The electronics on a gripper need walls round them. The floor is the gripper's aluminium deck and the lid is a flat plate; you supply what lies between.

Origin is the board's centre on the deck. The board is 80 x 70 mm and stands on 12 mm spacers. Four pillars, 7 mm across flats, stand at ±47 by ±47 and carry the lid with its underside at 60 mm. A 3 mm foam gasket under the lid should be squeezed to 2. On one side there is a round connector with an M16 x 1.5 thread. On the opposite side are four cable glands, M12 x 1.5, with nuts 15 mm across flats. All must sit above the board. Cardboard dust, IP54, constant shaking. 300 a year.

Four walls without a seam are simply a slice of square tube. I saw it from 120 x 120 x 4 mm 6061-T6, which can be welded to the deck all round, so the bottom edge needs no gasket.

Inside it is 112 mm wide. The pillars' corners reach about 51 mm from the middle and the walls start at 56, so they clear. Lid height less squeezed gasket gives 60 - 2 = 58 mm of wall. The pillars set the squeeze, so the lid screws can't crush the foam.

The connector's hole is in one wall and the four gland holes are in the opposite one, all centred 38 mm above the deck, well over the board. The glands are 24 mm apart, which leaves about 7 mm between the corners of their nuts. All five thread straight into the 4 mm wall, with more than two and a half turns, so no loose nuts are needed inside.

CAD program (CadQuery, mm):

```python
"""Board box."""

import cadquery as cq

BOX = 120
BOX_WALL = 4
BOX_H = 58
BOX_SOCKET = [(17, 38)]
BOX_GLANDS = [(x, 38) for x in (36, -12, 12, -36)]

walls = (
    cq.Workplane("XY")
    .rect(BOX, BOX)
    .extrude(BOX_H)
    .edges("|Z")
    .fillet(2 * BOX_WALL)
    .faces("|Z")
    .shell(-BOX_WALL)
)
socket = cq.Workplane("XZ").pushPoints(BOX_SOCKET).circle(16 / 2).extrude(BOX)
glands = cq.Workplane("XZ").pushPoints(BOX_GLANDS).circle(12 / 2).extrude(-BOX)

result = walls.cut(socket).cut(glands)
```
